- Short pivot that joins a hanging link to one side plate of a clamp. The link swings about 35° each way.
- Datum: the clamp's mid-plane. The plate lies from 18 to 30. Its flanged bush has a 20 mm bore, sits in a 23 mm hole and ends at 31.5.
- The link's 5 mm web starts at 32 and has a 12.2 mm hole.
- A rope sheave turns right beside the pivot, inside the clamp. Its rim reaches 13 from the mid-plane and must not be touched.
- Radial load about 5 kN, pull or push.
- The link must be firmly fixed to the pivot, so that only the bush wears. It is fitted from inside the clamp.
- Outdoors; 240 a year, eight per product.

A bolt right through the clamp would cross the sheave, so each side gets a stub of its own, held from inside by a thin head.

The head is 3.5 thick and ends 14.25 from the mid-plane, 1.25 clear of the rim. It is a hexagon of 27 across flats: too large for the 23 mm hole, and something for a thin spanner to hold.

The journal is 19.95 across and 14.25 long. It ends level with the link's web, 0.5 beyond the bush's flange, so an M12 screw clamps the link on steel and leaves the bush free.

The thread runs right through and leaves a 4 mm wall. With the load about 9 mm outside the bush's middle, bending is 45 N·m, or 66 MPa. Hexagon bar of 42CrMo4 is turned, tapped and parted off in one chucking.

CAD program (FreeCAD, mm):

```python
"""Link stub. z = 0 is the head's face toward the plate, 17.75 from the clamp's mid-plane; +z points outward, to the link."""

import math

import FreeCAD as App
import Part
from FreeCAD import Vector

LINK_SLEEVE_D = 19.95
LINK_SLEEVE_LENGTH = 64
STUB_HEX = 27
STUB_HEAD = 3.5
STUB_THREAD = 12
CHEEK_GAP = 36
END_PLAY = 0.25
EDGE = 0.5  # lead-in on turned ends
LINK_Y = LINK_SLEEVE_LENGTH / 2
STUB_LENGTH = LINK_Y - CHEEK_GAP / 2 + END_PLAY

corner_radius = STUB_HEX / 2 / math.cos(math.radians(30))
corners = [
    Vector(
        corner_radius * math.cos(math.radians(60 * i)),
        corner_radius * math.sin(math.radians(60 * i)),
        -STUB_HEAD,
    )
    for i in range(6)
]
head = Part.Face(Part.makePolygon(corners + corners[:1])).extrude(Vector(0, 0, STUB_HEAD))

sleeve = Part.makeCylinder(LINK_SLEEVE_D / 2, STUB_LENGTH)
end_edges = [e for e in sleeve.Edges if abs(e.CenterOfMass.z - STUB_LENGTH) < 1e-4]
sleeve = sleeve.makeChamfer(EDGE, end_edges)

hole = Part.makeCylinder(STUB_THREAD / 2, STUB_HEAD + STUB_LENGTH + 2, Vector(0, 0, -STUB_HEAD - 1))
stub = head.fuse(sleeve).cut(hole).removeSplitter()

result = stub
Part.show(result)
```
